A folding leg on a display drone ends in a shin made of two mirrored halves. This is one half; twenty a year are needed.

Datum: the knee axis on the plane between the halves; X down the shin, Y toward the thigh when folded.

- Knee: a thigh tongue 8.2 mm thick with a 9 mm bore and a head of 12.5 mm radius. Two cork rings, 22 mm outside and 13 mm in the bore, are sunk into its sides; they measure 9.8 mm over both when free and 9 mm when squeezed. An M3 screw and nut through the axis must squeeze them with 160 N, and 0.3 mm of travel must then be left for this half.
- Standing, the thigh's shoulder bears on the shin's end, 12.5 mm from the axis. Folded, the thigh's back edge lies 12.5 mm from the axis; nearer the knee the thigh is cut to the shin's outline, which stops it.
- Ankle at X 82, Y -24: a lug 8.6 mm thick, 9 mm in radius, with a 9 mm bore. It widens to a foot 46 mm long on a 15 mm skid tube, whose axis runs 18.5 mm from the ankle's. It must turn freely through 128°, from the tube on the shin's -Y side (folded) round the shin's end, also on an M3 screw.
- The screw's head should not stand out of the side; on the nut's side, nut and screw tip may, by up to 2.5 mm.
- Load: up to 33 N standing; 20 N pushes by hand.

One screw has to clamp the knee while the other leaves the ankle free. The halves therefore meet at the ankle, where the two pivot bosses touch, and the parting face falls away toward the knee, to 0.3 mm at its axis. The knee's screw closes the pair like tongs.

Each half is 11.5 mm thick and carries half of both pivots as 8.7 mm bosses. It is PLA, printed solid on its outer face, because the screw's head presses with 160 N / 14.7 mm² = 11 MPa. The seats lie 8.3 mm from the middle plane, which sinks the 3 mm head. They are hexagons of 5.7 mm across flats, so the same pocket takes a head or a nut.

The shin is cranked, so that the ankle sits 24 mm off the knee's line and the folded shin lies along the thigh. Two holes for 3 mm dowels keep the halves in line, and a pocket between them saves material.

The model, in CadQuery:

```python
"""Shin right."""

import math
import cadquery as cq


def sin(degrees):
    return math.sin(math.radians(degrees))


def cos(degrees):
    return math.cos(math.radians(degrees))


def polar(radius, degrees, about=(0, 0)):
    return (about[0] + radius * cos(degrees), about[1] + radius * sin(degrees))


def bearing(a, b):
    return math.degrees(math.atan2(b[1] - a[1], b[0] - a[0]))


M3_CLEAR = 3.4
NUT_POCKET, NUT_MOUTH = 5.7, 6.8  # across flats; round lead-in
LEAD_IN = 0.4
PLAY = 0.3
SLIP = 0.1
SKIN = 1.4
FORK = 9
PIVOT_BORE = 9
PIVOT_SEAT = 8.3
TAKE_UP = 0.3  # at the knee's axis each half stands back so far from the middle plane, so that the screw can draw it in
SHIN_LAND = 50
SHIN_REACH, SHIN_SET = 82, 24  # the ankle from the knee, along and across the shin
LEG_WIDTH = 23
LUG_R = 9
LUG_FOOT = 23
KNEE_R = 12.5
ANKLE_R = 10
JOINT_GAP, EDGE = 0.5, 0.8
SHIN_HEEL = [(-KNEE_R, -17), (-4.5, -29), (12, -SHIN_SET - ANKLE_R)]
SHIN_CROOK = (30, ANKLE_R - SHIN_SET)
SHIN_DOWELS = [(-3, -20), (57, -20)]
SHIN_DOWEL_D = 3
SHIN_DOWEL_HOLE = 6.4
SHIN_ROOM = [(-3, -15), (-3, -26.5), (4, -30.5), (13, -32), (53, -32), (66, -20.5), (66, -16), (30, -16)]


def socket(at, d, depth):
    """A round hole with a lead-in."""
    return (
        cq.Workplane("XZ")
        .polyline([(0, 0), (d / 2 + LEAD_IN, 0), (d / 2, LEAD_IN), (d / 2, depth), (0, depth)])
        .close()
        .revolve(360, (0, 0), (0, 1))
        .translate((*at, 0))
    )


def pivot_boss(at, short):
    """Half of a pivot, on the cheek of the fork; it ends so far short of the middle plane."""
    return (
        cq.Workplane("XY", origin=(*at, FORK / 2))
        .circle((PIVOT_BORE - PLAY) / 2)
        .extrude(-(FORK / 2 - short))
        .faces("<Z")
        .edges()
        .chamfer(LEAD_IN)
    )


def nut_pocket(at, face):
    """A hexagon pocket with a round mouth, from a side face (at height face) down to the pivot's seat."""
    corners = [polar(NUT_POCKET / 2 / cos(30), 60 * i) for i in range(6)]
    hexagon = cq.Workplane("XY", origin=(*at, face)).polyline(corners).close().extrude(PIVOT_SEAT - face)
    mouth = cq.Workplane("XY", origin=(*at, face)).circle(NUT_MOUTH / 2).extrude(-1)
    return hexagon.union(mouth)


def shin_outline():
    """The shin's side, knee at the origin, X down the shin, Y toward the thigh when folded."""
    ankle = (SHIN_REACH, -SHIN_SET)
    touch = polar(KNEE_R, bearing((0, 0), SHIN_CROOK) + math.degrees(math.acos(KNEE_R / math.hypot(*SHIN_CROOK))))
    heel_tangents = [polar(0.9, bearing((0, 0), (0.5, -1))), (1, 0)]
    return (
        cq.Workplane("XY")
        .moveTo(*SHIN_HEEL[0])
        .spline(SHIN_HEEL[1:], tangents=heel_tangents, scale=False, includeCurrent=True)
        .lineTo(*polar(ANKLE_R, -90, ankle))
        .threePointArc(polar(ANKLE_R, 0, ankle), polar(ANKLE_R, 90, ankle))
        .lineTo(*SHIN_CROOK)
        .lineTo(*touch)
        .threePointArc((0, KNEE_R), (-KNEE_R, 0))
        .close()
    )


def make_shin_right():
    """One half of a shin; the halves meet on Z = 0 at the ankle, two dowels keep them in line, and the knee's screw closes them like tongs."""
    knee, ankle = (0, 0), (SHIN_REACH, -SHIN_SET)
    shin = shin_outline().extrude(LEG_WIDTH / 2).faces(">Z").edges().chamfer(EDGE)

    # forks for the thigh's tongue and for the skid's lug
    knee_fork = (
        cq.Workplane("XY")
        .polyline([
            (-20, -15),
            (0, -KNEE_R - JOINT_GAP),
            (SHIN_CROOK[0] + 5, -KNEE_R - JOINT_GAP),
            (SHIN_CROOK[0] + 5, 20),
            (-20, 20),
        ])
        .close()
        .extrude(FORK / 2)
    )
    lug_room = cq.Workplane("XY", origin=(*ankle, 0)).circle(LUG_R + 1.5).extrude(FORK / 2)
    ankle_fork = (
        cq.Workplane("XY", origin=(*ankle, 0))
        .polyline([
            (-LUG_FOOT - 4, -ANKLE_R - 1),
            (2 * LUG_R, -ANKLE_R - 1),
            (2 * LUG_R, ANKLE_R + 1),
            (-11, ANKLE_R + 1),
            (-11, 3),
        ])
        .close()
        .extrude(FORK / 2)
        .union(lug_room)
    )
    shin = shin.cut(knee_fork).cut(ankle_fork)

    # the parting face falls away toward the knee; half of each pivot
    parting = (
        cq.Workplane("XZ")
        .polyline([(SHIN_LAND, 0), (-SHIN_LAND, 2 * TAKE_UP), (-SHIN_LAND, 0)])
        .close()
        .extrude(2 * SHIN_SET, both=True)
    )
    shin = shin.cut(parting)
    for at, short in ((knee, TAKE_UP), (ankle, 0)):
        shin = shin.union(pivot_boss(at, short))
    shin = shin.cut(cq.Workplane("XY").pushPoints([knee, ankle]).circle(M3_CLEAR / 2).extrude(LEG_WIDTH))
    for at in (knee, ankle):
        shin = shin.cut(nut_pocket(at, LEG_WIDTH / 2))

    # pocket and dowel holes in the parting face
    posts = cq.Workplane("XY").pushPoints(SHIN_DOWELS).circle(SHIN_DOWEL_D / 2 + 2).extrude(LEG_WIDTH / 2)
    room = cq.Workplane("XY").polyline(SHIN_ROOM).close().extrude(LEG_WIDTH / 2 - SKIN).cut(posts)
    shin = shin.cut(room)
    for at in SHIN_DOWELS:
        shin = shin.cut(socket(at, SHIN_DOWEL_D + SLIP, SHIN_DOWEL_HOLE))
    return shin


result = make_shin_right()
```
